- Keeps a hollow-shaft gear motor at its distance from a driven wheel on the same axle.
- Datum: the trolley's mid-plane, y along the axle.
- Wheel face at y = 114, its bore of 25 chamfered by 1 and cut by a keyway 8 wide; end of the motor's hollow shaft at y = 175, 40 outside and 25 inside.
- The axle is 25 in diameter, less 0.04, and turns at about 14 rpm. Keys elsewhere carry the torque.
- An end bolt presses the row together with up to 20 kN.
- A fixed deck passes over it from y = 120 to 165, with its underside 15 above the axle's centre.
- Three a year, indoors.

Between a 12.5 mm axle radius and a deck at 15 mm there is 2.5 mm for both wall and clearance. I split it evenly: under the deck the sleeve is waisted to 27.5 mm, so the wall is 1.25 and the gap 1.25.

Outside the deck it grows to 29 mm, which gives its ends more face to press on. Between the wheel's chamfer and the sleeve's own broken edge, that is a ring from 27 to 28.4 mm: less the keyway 55 mm², or about 360 MPa at 20 kN. C45 bears that as pressure on a face. The waist runs from y = 118 to 167, a little past the deck's edges, with 2 mm ramps.

At the waist 20 kN acts on 103 mm², or 194 MPa. C45 holds that, but the end bolt must not be tightened beyond it. The piece is 61 mm long. It is turned and waisted while still solid and bored last, since so thin a wall would give way under the tool.

The model, in CadQuery:

```python
"""Drive sleeve. Spaces the gear motor from the rear wheel; it is waisted where it passes under the deck. The program's z is the brief's y, from the same mid-plane."""

import cadquery as cq

HOUSING_Y = 165
WHEEL_Y = (60, 114)
SLEEVE_D, SLEEVE_WAIST, SLEEVE_WAIST_Y, SLEEVE_RAMP = 29, 27.5, (WHEEL_Y[1] + 4, HOUSING_Y + 2), 2  # on the drive axle
JOURNAL = 25
MOTOR_PLATE_T = 10
MOTOR_L = 92
TORQUE_SLEEVE = (10, 16, 16)
MOTOR_Y = HOUSING_Y + (TORQUE_SLEEVE[2] + MOTOR_PLATE_T) / 2

HOLLOW_SHAFT_Y = (MOTOR_Y - 3, MOTOR_Y + MOTOR_L + 3)

start, end = SLEEVE_WAIST_Y
sleeve = (
    cq.Workplane("XY", origin=(0, 0, WHEEL_Y[1]))
    .circle(SLEEVE_D / 2)
    .circle(JOURNAL / 2)
    .extrude(HOLLOW_SHAFT_Y[0] - WHEEL_Y[1])
    .faces("|Z")
    .edges()
    .chamfer(0.3)
)
waist = (
    cq.Workplane("XZ")
    .polyline([(SLEEVE_D / 2, start - SLEEVE_RAMP), (SLEEVE_D / 2, end + SLEEVE_RAMP), (SLEEVE_WAIST / 2, end), (SLEEVE_WAIST / 2, start)])
    .close()
    .revolve(360, (0, 0), (0, 1))
)

result = sleeve.cut(waist)
```
